The front of a firefighting robot needs a removable cover that also carries two lamps and two range sensors. Distances run back from the hull's upright front edge, heights from the ground. Two side walls, with outer faces 390 mm apart, rise upright from 165 to 246 mm, then slope at 34.6° to a level top at 332 mm, 125 mm back. From 33 mm back, 3 mm bands lie on these outer faces and stand 2 mm above the walls' slope and 4 mm above their level top, so the cover lies between them. On the slope, M4 threads lie 184 mm either side of the middle, 26 and 100 mm back. A 2 mm deck sheet starts 139 mm back. The sensors have M19 × 1 bodies and look forward at 228 mm, 32 mm off the middle. The lamps, 84 × 54 × 41 mm in hoods 90 × 60 mm outside, are centred 107 mm off the middle at 291 mm, their fronts 10 mm back. Heat, spray and light bumps; 60 a year.

The walls already give the shape, so the cover can be one sheet with two bends: an upright face 84 mm high, the slope, and a 14 mm lip on the level top that ends 1 mm from the deck sheet. Its sides need no flanges, as they rest on the walls. A sheet 390 mm wide would just fill what the bands leave between them, with no play for paint or weld scatter. So it is 388 mm wide, which leaves 1 mm to either band, and it still rests on 5 mm of each 6 mm wall.

It is 2 mm S235, laser-cut with all its openings and then folded. Steel takes the heat and lets the lamps' hoods be welded on before powder coating.

The lamps stand upright on a slope, so their lower rear corners sink through it. Each gets a window 85 mm wide, 1 mm less than the hood's inside, and 81 mm long. The sensors go through 19.2 mm holes and are held by nuts. Four 4.5 mm holes would leave the M4 screws only 0.25 mm each way, too little for the hull's weld scatter, which can reach 1 mm. So the holes are 6 mm, which gives 1 mm each way, and 12 mm washers under the screws' heads bridge them. The outer edges are broken by 0.4 mm by hand.

The model, in CadQuery:

```python
"""Nose. x runs across from the middle, z up from the ground and y back; the hull's upright front edge is at y = -484."""

import math
import cadquery as cq

SIDES = (1, -1)  # left, right
SCREW_HOLE = 6  # leaves an M4 screw 1 each way for the hull's weld scatter; a 12 washer bridges it
EDGE_BREAK = 0.4  # on the cover's outer edges, which a hand meets


def sin(a): return math.sin(math.radians(a))


def cos(a): return math.cos(math.radians(a))


def tan(a): return math.tan(math.radians(a))


def angle(rise, run): return math.degrees(math.atan2(rise, run))


HALF = 195  # to the walls' outer faces, on which the bands lie
SIDE_PLAY = 1  # to the band on either side, for paint and weld scatter
DECK_Z = 334
SKIN = 2
NOSE_Y = -486
NOSE_Z = 247
NOSE_LOW = 163
GLACIS_Y = -360
DECK_SEAM = -346
GLACIS = angle(DECK_Z - NOSE_Z, GLACIS_Y - NOSE_Y)
NOSE_SCREW_X = 184
NOSE_SCREW_Y = (-302, -385, -459)
HOOD_X = 107
HOOD_Z = 291
HOOD_W = 90
HOOD_H = 60
NOSE_SENSOR = (32, 228)
PANEL_HOLE = 19.2


def glacis_z(y, under=0):
    return NOSE_Z + (y - NOSE_Y) * tan(GLACIS) - under / cos(GLACIS)


def glacis_y(z, under=0):
    return NOSE_Y + (z - glacis_z(NOSE_Y, under)) / tan(GLACIS)


def on_glacis(x, y):
    """A place on the glacis, in the coordinates of its workplane."""
    return (x, (y - NOSE_Y) / cos(GLACIS))


def bends(*corners):
    """The edges across x whose middles lie at two (y, z) corners."""
    a, b = (cq.selectors.NearestToPointSelector((0, *corner)) for corner in corners)
    return a + b


half = HALF - SIDE_PLAY
outer = [(NOSE_Y, NOSE_LOW), (NOSE_Y, NOSE_Z), (GLACIS_Y, DECK_Z), (DECK_SEAM, DECK_Z)]
inner = [
    (NOSE_Y + SKIN, NOSE_LOW),
    (NOSE_Y + SKIN, glacis_z(NOSE_Y + SKIN, SKIN)),
    (glacis_y(DECK_Z - SKIN, SKIN), DECK_Z - SKIN),
    (DECK_SEAM, DECK_Z - SKIN),
]

# the bent sheet
part = (
    cq.Workplane("YZ", origin=(-half, 0, 0))
    .polyline(outer + inner[::-1])
    .close()
    .extrude(2 * half)
    .edges(bends(*inner[1:3]))
    .fillet(SKIN)
    .edges(bends(*outer[1:3]))
    .fillet(2 * SKIN)
)

# the cut edges, on both sides of the sheet; the chamfer runs on round the bends
ends = part.faces("<Z or >Y").edges("|X").vals()
flanks = part.faces("<X or >X").edges().filter(lambda edge: edge.Length() > 3 * SKIN).vals()
part = part.newObject(ends + flanks).chamfer(EDGE_BREAK)

glacis = cq.Workplane(cq.Plane(origin=(0, NOSE_Y, NOSE_Z), xDir=(1, 0, 0), normal=(0, -sin(GLACIS), cos(GLACIS))))
front = cq.Workplane("XZ", origin=(0, NOSE_Y, 0))

window = (glacis_y(HOOD_Z - HOOD_H / 2 + SKIN + 0.2), glacis_y(HOOD_Z + HOOD_H / 2 - 12))
opening = (
    cq.Sketch()
    .rect(HOOD_W - 2 * SKIN - 1, (window[1] - window[0]) / cos(GLACIS))
    .vertices()
    .fillet(1)
)
part = (
    part.copyWorkplane(glacis)
    .pushPoints([on_glacis(side * HOOD_X, sum(window) / 2) for side in SIDES])
    .placeSketch(opening)
    .cutBlind(-SKIN)
)
part = (
    part.copyWorkplane(glacis)
    .pushPoints([on_glacis(side * NOSE_SCREW_X, y) for side in SIDES for y in NOSE_SCREW_Y[1:]])
    .hole(SCREW_HOLE, SKIN)
)
part = (
    part.copyWorkplane(front)
    .pushPoints([(side * NOSE_SENSOR[0], NOSE_SENSOR[1]) for side in SIDES])
    .hole(PANEL_HOLE, SKIN)
)

result = part
```
